A swinging felling knife runs between two guard plates whose inner faces are 112 mm apart. Branches must be kept out of the gap at the pivot end, from 225 degrees (0 toward the stem, 90 up) clockwise round the nose and on along the plates' upper edge to about 190 mm from the pivot. Taking the pivot as datum, the plates end in a 70 mm radius there, and their upper edge is hollowed to 62 mm radius about a point 94 mm toward the stem and 212 mm up. The knife's boss turns at 52 mm radius. With the knife parked, the upper edge of its lever is hollowed to 60 mm radius about a point 75 mm toward the stem and 163 mm up. The part also helps to hold the plates apart. It meets knocks from branches, bark and snow; 150 are needed a year.

One bent strip can follow both the nose and the straight run. I cut it from 5 mm S355, 112 mm wide, so that it just fills the gap and can be welded along both edges to the plates. Wood only brushes it, so wear steel isn't needed.

The round part has to lie between the boss at 52 mm and the plates' edge at 70 mm. An inside radius of 57 mm leaves 5 mm to the boss. The outside is then at 62 mm, which leaves an 8 mm ledge of plate for the weld. The bend runs through 104 degrees, and a straight of 185 mm follows the plates' upper edge, about 9 mm inside the hollow at the closest. The inner corner of its end lies 129 mm toward the stem and 144 mm up, which leaves just under 3 mm to the parked lever, so the welding jig must locate the strip by that end. There are no holes and only one bend, so it goes from laser to press or rolls and straight into the welding jig.

The part in FreeCAD (millimetres):

```python
"""Nose hood. The origin is on the outer face at the 225 degree end, midway across the width; the pivot's axis runs along y through x = 0, z = 62."""

import math
import FreeCAD as App
import Part
from FreeCAD import Vector


def polar(r, angle, about=(0, 0)):
    return (about[0] + r * math.cos(math.radians(angle)), about[1] + r * math.sin(math.radians(angle)))


GUARD_GAP = 112
HOOD_T = 5
NOSE_HOOD_R = 57
NOSE_HOOD_WRAP = 104
NOSE_HOOD_L = 185


def strip_stations(runs):
    """Start and heading of each straight of a bent strip; runs are (straight, then degrees of bend, inside radius + thickness)."""
    at, heading, stations = (0, 0), 0, []
    for straight, angle, r in runs:
        stations.append((at, heading))
        centre = polar(r, heading + 90, polar(straight, heading, at))
        heading += angle
        at = polar(r, heading - 90, centre)
    return stations


def strip_section(t, runs):
    """The section of a strip that starts along x and bends up; runs are (straight, then degrees of bend, inside radius)."""
    def point(p):
        return Vector(p[0], 0, p[1])

    outer = [(straight, angle, r + t) for straight, angle, r in runs]
    sides, ends = [], []
    for inset in (0, t):
        side = []
        for (at, heading), (straight, angle, r) in zip(strip_stations(outer), outer):
            start = polar(inset, heading + 90, at)
            end = polar(straight, heading, start)
            if straight:
                side.append(Part.LineSegment(point(start), point(end)).toShape())
            if angle:
                centre = polar(r - inset, heading + 90, end)
                arc = [point(polar(r - inset, heading - 90 + a, centre)) for a in (0, angle / 2, angle)]
                side.append(Part.Arc(*arc).toShape())
        sides.append(side)
        ends.append(end)
    start_line = Part.LineSegment(point((0, 0)), point((0, t))).toShape()
    end_line = Part.LineSegment(point(ends[0]), point(ends[1])).toShape()
    return Part.Face(Part.Wire(sides[0] + [end_line] + sides[1][::-1] + [start_line]))


NOSE_HOOD = [(0, NOSE_HOOD_WRAP, NOSE_HOOD_R), (NOSE_HOOD_L, 0, 0)]
t = HOOD_T
runs = NOSE_HOOD
width = GUARD_GAP

section = strip_section(t, runs).translated(Vector(0, -width / 2, 0))
strip = section.extrude(Vector(0, width, 0))

result = strip
Part.show(result)
```
